One washer is to serve every M6 screw that keeps something on a shaft or pin end in a pallet wrapping machine, seven per machine and 1,400 a year.

- Three gears and a reducer: 18 mm bores, with keyways whose corners reach 12.2 mm from the axis. The shaft ends 0.5 mm below the hub's face, and the key must not creep out.
- One ball bearing: 17 mm bore, inner ring 22.8 mm across. Its seal lies 0.5 mm below the ring's face, and a hub with a 30 mm hole turns round the washer.
- Two hinge pins in 12 mm holes.
- On top lies a lock washer of 10.8 mm outside diameter. The screw pulls with about 4 kN.

Two of the neighbours fix the outside diameter between them. It must cover a keyway whose corners reach 12.2 mm from the axis, so at least 24.4 mm, and stay clear of the 30 mm hole that turns round it. I take 25 mm. It overhangs the bearing's inner ring by about 1 mm, but stays off the seal, which lies lower.

The hole is 6.6 mm, the normal clearance for M6.

Thickness follows from the 18 mm bores, which the washer has to bridge. The screw presses at the lock washer's edge, 5.4 mm from the axis, and the hub supports it at 9 mm. At 4 kN a 3 mm plate sees about 165 MPa in bending, averaged across its diameter; 2 mm would see 370 and dish. S235 does at 3 mm.

It is a plain ring, so it is laser-cut from the sheet's leftovers between larger parts.

CAD program (FreeCAD, mm):

```python
"""End washer."""

import FreeCAD as App
import Part
from FreeCAD import Vector

CLEAR = {3: 3.4, 4: 4.5, 5: 5.5, 6: 6.6, 8: 9, 10: 11, 12: 13.5}  # ISO 273 medium
WASHER_T = 3

outside = 25
bore = CLEAR[6]
thick = WASHER_T

washer = Part.makeCylinder(outside / 2, thick)
washer = washer.cut(Part.makeCylinder(bore / 2, thick))

result = washer
Part.show(result)
```
